Two of these plates, 22 mm apart, form the hanger of an engine leveler; 20,000 are needed a year. From the axis of the lower M12 bolt, which carries the beam's roller, the upper M12 bolt lies 160 mm higher and hangs on the crane. Between them a 25 mm trunnion passes through the plate. It sits at 85.5 mm when the load is level, must rise to at least 95 mm as the load tilts, and must not move sideways by more than about 1 mm. Each plate carries 4.4 kN between the bolts, and 1.45 kN sideways from the trunnion. The plate may be 70 mm wide before it costs needed travel. The workshop is oily and sometimes damp.

The plate is a flat tension strap with a guide slot, so I blank it from 4 mm S235 and powder coat it. It is 200 × 50 mm, with 13 mm bolt holes 160 mm apart.

The slot is 26 mm wide, 1 mm over the trunnion, and 51 mm long. Its middle lies 10 mm above the plate's middle, because the trunnion only rises from its level place: it has 17.5 mm above it and 8.5 mm below.

The slot leaves two webs of 12 mm, three times the sheet, which pierce cleanly. They carry 4415 / (2 × 12 × 4) = 46 MPa. The side force bends the plate with 58 N m, another 40 MPa at the edge. Against 235 MPa that leaves room for the local bending of one web. Slightly crowned ends with 2 mm corners leave no sharp points for the hand.

CAD program (OpenSCAD, mm):

```openscad
// Hanger plate. The origin is the plate's middle, 80 mm above the lower bolt's axis; +Y points up.

$fn = 96;

plate_l = 200;
plate_w = 50;
plate_crown = 4.5;
plate_corner = 2;
bolt_span = 160;
m12_hole = 13;

slot_l = 51;
slot_w = 26;
slot_rise = 10;

plate_t = 4;

// Radius of the arc that rises by plate_crown across the plate's width
crown_r = (pow(plate_w / 2, 2) + pow(plate_crown, 2)) / (2 * plate_crown);

module crowned_plate() {
    intersection() {
        square([plate_w, plate_l + 2], center = true);
        hull()
            for (s = [1, -1])
                translate([0, s * (plate_l / 2 - crown_r)])
                    circle(r = crown_r, $fn = 360);
    }
}

module slot(length, width) {
    hull()
        for (s = [1, -1])
            translate([0, s * (length - width) / 2])
                circle(d = width);
}

module outline() {
    difference() {
        offset(r = plate_corner)
            offset(delta = -plate_corner)
                crowned_plate();

        for (s = [1, -1])
            translate([0, s * bolt_span / 2])
                circle(d = m12_hole);

        translate([0, slot_rise])
            slot(slot_l, slot_w);
    }
}

linear_extrude(height = plate_t)
    outline();
```
